The rotor of a 10-pole servo motor is built from sheets on a steel shaft. Design the sheet.

- Core length 42 mm, in two packs of 42 sheets, each sheet 0.5 mm thick.
- Each pack carries ten flat-backed magnets, 8 mm wide and 2.9 thick, whose crowns must lie at radius 16.5 from the shaft's axis.
- The stator has 12 slots. The two rows of magnets must be offset so that cogging largely cancels.
- Shaft: a straight knurl 17.09 mm across, with one keyway 3.05 wide whose floor is at radius 7.6. The keyway runs straight through both packs.
- Torque 4.5 N m at peak, speed up to 6,000 rpm.
- The toolroom can build only one tool for all sheets.
- 2,520,000 sheets a year.

Two and a half million sheets a year means stamping, from M400-50A electrical steel coated with bonding varnish, so that each pack becomes solid.

The magnets' backs must lie at 16.5 - 2.9 = 13.6 mm radius, so the rim has ten flats there, each 8.1 wide. Between them stand small ribs, about 0.7 wide at the root, which place the magnets. The bore is 17, and the shaft's knurl bites into it to carry the torque.

A tongue 3 wide reaches in to radius 7.7. It has 0.05 of play in the keyway's width and 0.1 at its floor, so it sets the angle without upsetting the fit.

Twelve slots and ten poles cog 60 times a turn, every 6 degrees, so the rows should be 3 degrees apart. I put the tongue 1.5 degrees off a magnet's centre line. Turning the second pack over then gives the 3 degrees with the same tool.

The part in CadQuery (millimetres):

```python
"""Rotor lamination. A flat for each magnet, and ribs between them that place the magnets. The tongue lies half the stagger off a pole, and the second pack is turned over"""

import cadquery as cq

SHEET = 0.5
POLES, ROWS, STAGGER, CORE_R, CORE_BORE = 10, 2, 3, 13.6, 17
MAGNET_W = 8
CORE_KEY_W = 3
CORE_KEY_R = 7.7
ROOT_R = 0.3
POLE_ANGLES = [90 + STAGGER * (row - 0.5) + 360 * k / POLES for row in range(ROWS) for k in range(POLES)]

tongue = (
    cq.Workplane("XY")
    .center(0, CORE_KEY_R + CORE_KEY_W / 2)
    .rect(CORE_KEY_W, CORE_KEY_W)
    .extrude(SHEET)
    .edges("|Z")
    .fillet(ROOT_R)
)

lamination = (
    cq.Workplane("XY")
    .circle(CORE_R + 1.2)
    .circle(CORE_BORE / 2)
    .extrude(SHEET)
    .polarArray(CORE_R + 3 / 2, POLE_ANGLES[0], 360, POLES)
    .rect(3, MAGNET_W + 0.1)
    .cutThruAll()
    .union(tongue)
)

result = lamination
```
